This section of a 229 mm underwater vehicle keeps 3.0 MPa of sea water from sonar electronics on frames of 199 mm diameter; 12 are needed a year. With x forward from the middle of the aft joint and angles from the top, the joints lie 465 mm apart, each with a 4 mm flange and a spigot of 214.6 mm diameter to 18 mm from the joint, then 212.8 mm with two O-rings to 35 mm, locked by M5 countersunk screws 10 mm from the joint (aft 0, 120, 180, 240°; forward ±15, 135, 225°). Outside it carries two array brackets on M4 screws at ±114°, x 42, 318 and 393; array necks of 16 mm at ±114°, x 415; a log's 28 mm neck underneath at x 389, with four M4 screws on an 87 mm circle; an M10 connector on top at x 401; and a guard's M4 screws on top at x 318, and at x 415, 16 mm to each side.

The hull must be light, yet deep enough for blind threads. I turn it from thick 6061-T6 tube, 461 mm long, and mill the ports afterwards.

The basic bore is 202 mm, which leaves 13.5 mm of wall. An M4 hole with its drill point is 10.9 mm deep, so at least 2.6 mm stays between the sea and the dry side. Where nothing is screwed in, two bays are bored to 220 mm. Their 4.5 mm wall sees 3.0 × 114.5 / 4.5 = 76 MPa. Buckling comes before yield: even taken as one length of 299 mm, a round tube of this wall buckles at about 8 MPa, 2.7 times the load. A 16 mm rib remains between the bays for the screws at x 318, and the forward end stays thick for all necks and ports.

Each socket is 213 mm in diameter behind a 214.8 mm mouth, so the O-rings pass the key-screw holes without touching them. A taper then squeezes them gently. Two notches in each rim let blades pry the joint apart.

CAD program (CadQuery, mm):

```python
"""Sonar hull, drawn at its place in the vehicle: the middle of the aft joint lies at x = 1075, z is up and +y is port."""

import math
import cadquery as cq

HULL_R = 114.5
SEAMS = (1075, 1540)  # energy | sonar | bow
BOSS_R = 101  # bore where blind screws and ports need a thick wall
BAY_R = 110  # bore between them: a 4.5 mm wall bears 300 m and leaves the weight for the keel
SONAR_BAYS = ((1123, 1385, BAY_R), (1401, 1422, BAY_R))
SEAM_HALF = 2
JOINT_R = 106.5  # 213 H8
SPIGOT_LENGTH = 35
LOCK_R, LOCK_END, LOCK_TAPER = 107.4, 19, 2.3  # a wider mouth, so that the O-rings pass the screw holes untouched
LEAD_IN = 1.5  # where a chassis enters a bore
KEY_SCREW_AT = 10
KEY_SCREW_CLOCKS = ((0, 120, 180, 240),
                    (-15, 15, 135, 225))  # beside the probe guard and below the array brackets
NOTCH_CLOCKS, NOTCH_WIDTH, NOTCH_LENGTH, NOTCH_DEPTH = (85, 275), 14, 4, 4  # two blades in these, above the brackets, pry a joint off its O-rings
PORT_R = 113  # level of the ports' spot faces
NECK_D = 28
NECK_PCR = 43.5
NECK_SEAT = 109.2
LOG_X = 1464
GUARD_SCREWS = ((1393, 0), (1490, -16), (1490, 16))  # x, y: all on the sonar hull, so that the bow slides out from under the guard
PROBE_PORT = (1476, 0)
ARRAY_CLOCKS = (114, -114)
BRACKET_SCREWS, ARRAY_NECK_X, ARRAY_NECK_D = (1117, 1393, 1468), 1490, 16  # the necks lie a finger's length from the hull's open end
COARSE = {4: 0.7}
CLEARANCE = {5: 5.5}
SUNK_HEAD = 2.24  # ISO 10642, head over thread diameter


def radial(x, clock, r=HULL_R):
    """On the hull, z pointing out of it."""
    return cq.Location((0, 0, 0), (1, 0, 0), clock) * cq.Location((x, 0, r))


def square_of(r, z=0):
    return [cq.Location((0, 0, 0), (0, 0, 1), 45 + 90 * k) * cq.Location((r, 0, z)) for k in range(4)]


def bore(d, depth, thread=0, pitch=0, sink=0, spot=0):
    """A hole down -z, with its countersink, spot face and drill point. Depth is that of the full diameter."""
    r, core = d / 2, (d - pitch) / 2
    lip = max(r, sink / 2)
    mouth = max(lip, spot / 2)
    over = 8 if spot else 0.6
    points = [(0, over), (mouth, over)]
    if mouth > r:
        points.append((mouth, 0))
        if mouth > lip > r:
            points.append((lip, 0))
        points.append((r, r - lip))
    if thread:
        points += [(r, -thread), (core, -thread)]
    points += [(core, -depth), (0, -depth - core * math.tan(math.radians(31)))]
    return cq.Workplane("XZ").polyline(points).close().revolve(360, (0, 0, 0), (0, 1, 0))


def tapped(d, thread, pitch=0, spot=0):
    pitch = pitch or COARSE[d]
    return bore(d, thread + 2 * pitch, thread, pitch, spot=spot)


def reamed(d, depth, lead):
    """Where O-rings enter, the mouth has a lead-in."""
    return bore(d, depth, sink=d + 2 * lead)


def at_places(tool, places):
    return [tool.val().moved(place) for place in places]


def joint_socket(seam, way):
    """The stepped bore that takes a spigot, with two lead-ins, from the mouth inwards."""
    mouth, step, end = (seam + way * x for x in (SEAM_HALF, LOCK_END, SPIGOT_LENGTH + 0.5))
    return [(mouth, LOCK_R + 0.5), (mouth + way * 1.4, LOCK_R), (step, LOCK_R), (step + way * LOCK_TAPER, JOINT_R),
            (end, JOINT_R), (end, BOSS_R + LEAD_IN), (end + way * LEAD_IN, BOSS_R)]


# The tube between two seams, with a socket at each end and thinner bays between its ribs
x0, x1 = SEAMS[0] + SEAM_HALF, SEAMS[1] - SEAM_HALF
outside = [(x0, HULL_R - 0.3), (x0 + 0.3, HULL_R), (x1 - 0.3, HULL_R), (x1, HULL_R - 0.3)]
inside = joint_socket(SEAMS[1], -1)
for start, end, r in reversed(SONAR_BAYS):
    inside += [(end, BOSS_R), (end, r), (start, r), (start, BOSS_R)]
inside += reversed(joint_socket(SEAMS[0], 1))
hull = cq.Workplane("XY").polyline(outside + inside).close().revolve(360, (0, 0, 0), (1, 0, 0))

notch = (
    cq.Workplane("XY", origin=(0, 0, 1))
    .slot2D(NOTCH_WIDTH, 2 * NOTCH_LENGTH, 90)
    .extrude(-NOTCH_DEPTH - 1)
)
notches = at_places(notch, [radial(x, clock) for x in (x0, x1) for clock in NOTCH_CLOCKS])

key_screw = bore(CLEARANCE[5], 10, sink=SUNK_HEAD * 5 + 0.2)  # they lock a hull end to its spigot
log_place = radial(LOG_X, 180, 0)  # the log's port is on the underside

SONAR_HOLES = [
    *at_places(key_screw, [radial(seam + way * KEY_SCREW_AT, clock)
                           for seam, way, clocks in zip(SEAMS, (1, -1), KEY_SCREW_CLOCKS) for clock in clocks]),
    *at_places(reamed(NECK_D, 17, lead=1.7), [log_place * cq.Location((0, 0, HULL_R))]),
    *at_places(tapped(4, 6.5, spot=6), [log_place * foot for foot in square_of(NECK_PCR, NECK_SEAT)]),
    # a threaded port through the hull, with a flat for its seal
    *at_places(tapped(10, PORT_R - BOSS_R + 2 * 1 + 1, pitch=1, spot=15), [radial(*PROBE_PORT, PORT_R)]),
    *at_places(tapped(4, 8.5), [cq.Location((x, y, HULL_R)) for x, y in GUARD_SCREWS]),
    *at_places(tapped(4, 8.5), [radial(x, clock) for clock in ARRAY_CLOCKS for x in BRACKET_SCREWS]),
    *at_places(reamed(ARRAY_NECK_D, 16, lead=1.2), [radial(ARRAY_NECK_X, clock) for clock in ARRAY_CLOCKS]),
]

for tool in notches + SONAR_HOLES:
    hull = hull.cut(tool)

result = hull
```
